- Sits on a drone's folding arm and carries the small sprung catch that hooks over the arm's lock lever.
- The arm is a carbon tube, 50 mm outside. It must not be drilled here.
- Datum: the tube's axis, and the catch's pivot plane across it.
- Catch: 15 mm wide, on an M4 screw 35 mm above the axis, parallel to the arm's hinge. It swings 28° and needs a stop at both ends.
- Its coil spring, 6 mm outside, stands 11 mm outboard of the pivot, with its foot 28 mm above the axis.
- A hand pulling the lever against the hooked catch gives about 90 N.
- On the rear arms, this part meets a cradle when the arm is folded.
- Four per aircraft, 160,000 a year. Spray and daily washing.

With no holes allowed in the tube, the collar is bonded on. A ring 35 mm long offers about 5,500 mm² of glue, so a 90 N pull hardly loads it. The bore is 50.1 mm at its tightest and opens toward both ends, which lets the moulding's cores part and leaves room for adhesive.

Two lugs, 4 mm thick and 16 mm apart inside, hold the M4 screw on both sides of the catch, so the screw is not cantilevered. Between them an 11 mm rib stands 30 mm above the tube's axis. It does two jobs: the catch stops on it at each end of its swing, and a shallow 6.5 mm seat in its top locates the spring.

PA6-GF30 takes the knocks against the cradle and does not corrode next to carbon. The collar is injection moulded along its bore, parted at the pivot plane; the pivot hole and the spring's seat run across that pull and are drilled.

CAD program (build123d, mm):

```python
"""Lock collar.

The origin lies on the arm's hinge, whose axis is z; x runs outboard along the tube, and y is up in the brief's sense.
The tube's axis lies at y = 25, the catch's pivot plane at x = 152.
"""

from collections import namedtuple
from build123d import *

SIDES = (1, -1)
DRAFT = 1
TUBE_D = 50
TUBE_Y = 25
KEEPER = (152, 60)
COLLAR_RIB = 55
CATCH_SPRING, CATCH_SPRING_X, CATCH_SPRING_SEAT = (6, 0.6, 12), 163, COLLAR_RIB - 2  # outside, wire, fitted length
COLLAR_START, COLLAR_END, COLLAR_LUG = 141, 176, 12


def facing(point, normal, x_dir=None):
    """A place at point whose z is normal, and whose x lies nearest to x_dir."""
    z = Vector(normal).normalized()
    return Plane(origin=point, x_dir=None if x_dir is None else Vector(x_dir) - z * Vector(x_dir).dot(z), z_dir=z).location


CUT = Mode.SUBTRACT


def outline(points, radius=0):
    """A polygon with rounded corners; a point's third number is its own radius."""
    if sum(a[0] * b[1] - a[1] * b[0] for a, b in zip(points, [*points[1:], points[0]])) < 0:
        points = points[::-1]
    with BuildSketch() as sketch:
        Polygon(*[p[:2] for p in points], align=None)
        for x, y, r in ((*p, radius)[:3] for p in points):
            if r:
                fillet(sketch.vertices().sort_by_distance((x, y, 0))[0], r)
    return sketch.sketch


def oblong(x0, x1, y0, y1, radius=0):
    return outline([(x0, y0), (x1, y0), (x1, y1), (x0, y1)], radius)


def discs(d, *spots):
    with BuildSketch() as sketch:
        with Locations(*(spots or [(0, 0)])):
            Circle(d / 2)
    return sketch.sketch


def prism(sketch, start, end, draft=0, on=Plane.XY):
    """The sketch extruded from level start to level end of a plane, narrowing by the draft."""
    with BuildPart() as feature:
        extrude(sketch, abs(end - start), taper=draft)
        if end < start:
            mirror(about=Plane.XY, mode=Mode.REPLACE)
    return feature.part.moved(Location(on) * Pos(0, 0, start))


def parted(sketch, low, parting, high, draft=DRAFT, on=Plane.XY, mode=Mode.ADD):
    """A pad that narrows both ways from its parting line."""
    add(prism(sketch, parting, low, draft, on) + prism(sketch, parting, high, draft, on), mode=mode)


def spun(profile, on=Plane.XY):
    """A profile of (radius, level) revolved about a plane's normal."""
    with BuildPart() as feature:
        revolve(Plane.XZ * outline(profile), Axis.Z)
    return feature.part.moved(Location(on))


def turned(profile, on=Plane.XY, mode=Mode.ADD):
    add(spun(profile, on), mode=mode)


Bore = namedtuple("Bore", "place d depth tap tap_depth ream sink", defaults=(0, 0, False, 0))


def drill(bores):
    """Each hole starts at its place and runs down that place's z to the drill's tip."""
    tools = []
    for b in bores:
        thread = [(b.tap / 2, 0.5), (b.tap / 2, -b.tap_depth), (b.d / 2, -b.tap_depth)] if b.tap else [(b.d / 2, 0.5)]
        mouth = [(b.sink / 2 + 0.5, 0.5), (b.d / 2, (b.d - b.sink) / 2)] if b.sink else thread
        tools.append(spun([(0, 0.5), *mouth, (b.d / 2, (0 if b.ream else 0.3 * b.d) - b.depth), (0, -b.depth)], b.place))
    add(tools, mode=CUT)


TUBE_AXIS = Plane((0, TUBE_Y, 0), (0, 1, 0), (1, 0, 0))
COLLAR_HOLES = [Bore(Pos(*KEEPER, COLLAR_LUG), 4.2, 28), Bore(facing((CATCH_SPRING_X, COLLAR_RIB, 0), (0, 1, 0)), 6.5, COLLAR_RIB - CATCH_SPRING_SEAT + 0.3 * CATCH_SPRING[0])]


def collar_moulding():
    x, r = KEEPER[0], TUBE_D / 2
    with BuildPart() as collar:
        parted(discs(TUBE_D + 6.5), COLLAR_START, x, COLLAR_END, on=TUBE_AXIS)
        for s in SIDES:
            parted(oblong(20, 41, s * (COLLAR_LUG - 4), s * COLLAR_LUG, 1.5), x - 8, x, x + 8, on=TUBE_AXIS)
        parted(oblong(20, COLLAR_RIB - TUBE_Y, -5.5, 5.5, 1), COLLAR_START, x, COLLAR_END, on=TUBE_AXIS)  # the catch stops on this rib both ways
        turned([(0, COLLAR_START), (r + 0.15, COLLAR_START), (r + 0.05, x), (r + 0.3, COLLAR_END), (0, COLLAR_END)], TUBE_AXIS, CUT)
    return collar.part


with BuildPart() as collar:
    add(collar_moulding())
    drill(COLLAR_HOLES)

result = collar.part
```
